A drone's spray tank hangs from its four legs. At each leg two mirrored halves close round the tube and hold a hanger post. Design one half; 8,000 a year.

Datum: the leg's axis at a 4.1 mm cross hole. x points outboard, y up, z along that hole; the halves meet at z = 0. The leg is a 20 mm tube with a 1.5 mm wall, leaning 21° from upright with its foot outboard.

The tank's lug has its top at y = −21 mm. The post hangs down through it at x = −16.8, z = 0: a 7 mm shank under a hexagonal head, 11 mm over flats and 2.5 mm thick, whose underside is 4.2 mm above the lug. The tank's wall rises at x = −30.

In a pull-up the post carries up to 150 N down, shared by both halves. The clamp may not slip or turn on the leg. Pesticide and vibration throughout.

Friction alone on an anodised leg would slip in time, so I locate the half with a peg: 4 mm across, standing 2.4 mm into the leg's cross hole. Half of 150 N on its 12.6 mm² is about 6 MPa.

Round the leg goes a half sleeve 32 mm long with a 3 mm wall. It starts 0.5 mm off the parting plane, so two halves leave a 1 mm gap and really pinch. Two M3 bolts pass through ears 17 mm outboard of the axis, 9 mm either side of the middle. A third sits inboard, just above the post's head, where the load tries to open the joint.

Inboard, a block stands on the lug. It has half a slot for the shank and a pocket for the head, over a 4.2 mm floor. The pocket is deep, so the block, which also starts 0.5 mm off the parting plane, is 7 mm thick for its lowest 10 mm and 4 mm above that. I core out the corner beside the pocket to keep the walls even.

PA6-GF30, moulded, with peg and seats on the core and no slides.

The part in CadQuery (millimetres):

```python
"""Tank clamp."""

import math
import cadquery as cq

DRAFT = 1
M3_CLEAR = 3.2
POST_D = 7
POST_HEAD = (11, 2.5)
SLIP = 0.2
LEG_X = 96
BEND_Z = 385
SPLAY = 21
GEAR_D = 20
CLAMP_D, SPLIT, EAR_R, EAR_T, EAR_AT = 26, 0.5, 4.5, 4.5, 17
CLAMP_Z, CLAMP_L, CLAMP_EARS, BLOCK_X, BLOCK_T, BLOCK_H = 258, 32, 9, 119, 7.5, 10
PEG_D, PEG_L, HANGER_FLOOR = 4, 2.4, 4.2  # each clamp half is pegged into the strut; the floor lies under the hanger post's head
LEDGE_Z = 237
HANGER_X = 128


def sin(a):
    return math.sin(math.radians(a))


def cos(a):
    return math.cos(math.radians(a))


def tan(a):
    return math.tan(math.radians(a))


def turned(p, a):
    return p[0] * cos(a) - p[1] * sin(a), p[0] * sin(a) + p[1] * cos(a)


CLAMP_X = LEG_X + (BEND_Z - CLAMP_Z) * tan(SPLAY)


def boss(at, d, z0, z1, lean=DRAFT):
    """A round boss or a core pin, d across at z0."""
    return cq.Workplane("XY", origin=(*at, z0)).circle(d / 2).extrude(z1 - z0, taper=lean)


def spun(profile, plane="XZ"):
    """A turned shape from (radius, height) corners."""
    return cq.Workplane(plane).polyline(profile).close().revolve(360, (0, 0, 0), (0, 1, 0))


def band(length, d=CLAMP_D):
    """A clamp's sleeve along X, with its ends drafted."""
    return spun([(0, -length / 2), (GEAR_D / 2 - 0.2, -length / 2), (d / 2, 0.8 - length / 2), (d / 2, length / 2 - 0.8), (GEAR_D / 2 - 0.2, length / 2), (0, length / 2)], "YX")


CLAMP_HOLES = [turned((EAR_AT, s * CLAMP_EARS), SPLAY) for s in (-1, 1)] + [(BLOCK_X - CLAMP_X + 6.5, -5)]


def clamp_seats():
    """The strut's seat round its peg, and the way and the head's trap for the hanger post"""
    x, y, (flats, high) = HANGER_X - CLAMP_X, LEDGE_Z - CLAMP_Z, POST_HEAD
    r, tip = PEG_D / 2, GEAR_D / 2 - PEG_L
    strut = cq.Workplane("XZ").circle(GEAR_D / 2).extrude(2 * CLAMP_L, both=True).rotate((0, 0, 0), (0, 0, 1), SPLAY)
    peg = spun([(0, tip), (r - 0.5, tip), (r - 0.03, tip + 0.6), (r, GEAR_D / 2 + 0.2), (0, GEAR_D / 2 + 0.2)])
    way = cq.Workplane("XZ", origin=(x, y - 1, 0)).circle((POST_D + SLIP) / 2).extrude(-(HANGER_FLOOR + 2))
    trap = (
        cq.Workplane("XY", origin=(x, y + HANGER_FLOOR + high / 2 + 0.17, 0))
        .rect(flats / cos(30) + 0.4, high + 0.4)
        .extrude(flats / 2 + 0.25, taper=0.6)
    )
    corner = boss((x + flats / cos(30) / 2 + 3.2, y + HANGER_FLOOR), 2.6, 0, EAR_T)  # cores out the corner beside the trap
    return strut.cut(peg).union(way).union(trap).union(corner)


def make_tank_clamp():
    """X points outboard and Y up. The block stands on the tank's lug and traps the hanger post's head."""
    x, y = BLOCK_X - CLAMP_X, LEDGE_Z - CLAMP_Z
    top = CLAMP_L / 2 - 1
    points = [(x, y), (-7, y), turned((-5, -top), SPLAY), turned((-5, top), SPLAY), (x, top / cos(SPLAY) + x * tan(SPLAY))]
    outline = cq.Sketch().polygon([*points, points[0]]).vertices().fillet(1.5)
    block = cq.Workplane("XY", origin=(0, 0, SPLIT)).placeSketch(outline).extrude(BLOCK_T - SPLIT, taper=0.6)
    step = (
        cq.Workplane("XY", origin=(x + CLAMP_L / 2 - 1, y + BLOCK_H + CLAMP_L / 2, EAR_T))
        .rect(CLAMP_L, CLAMP_L)
        .extrude(BLOCK_T + 1 - EAR_T, taper=-DRAFT)
    )
    ears = (
        cq.Workplane("XY", origin=(0, 0, SPLIT))
        .pushPoints([turned((EAR_AT / 2, s * CLAMP_EARS), SPLAY) for s in (-1, 1)])
        .slot2D(EAR_AT + 2 * EAR_R, 2 * EAR_R, SPLAY)
        .extrude(EAR_T - SPLIT, taper=2)
    )
    below = cq.Workplane("XY", origin=(0, 0, SPLIT)).rect(4 * CLAMP_L, 4 * CLAMP_L).extrude(-CLAMP_L)
    holes = cq.Workplane("XY").pushPoints(CLAMP_HOLES).circle(M3_CLEAR / 2).extrude(1.5 * BLOCK_T, both=True)
    return (
        block.cut(step)
        .union(band(CLAMP_L).rotate((0, 0, 0), (0, 0, 1), SPLAY + 90))
        .union(ears)
        .cut(below)
        .cut(clamp_seats())
        .cut(holes)
    )


result = make_tank_clamp()
```
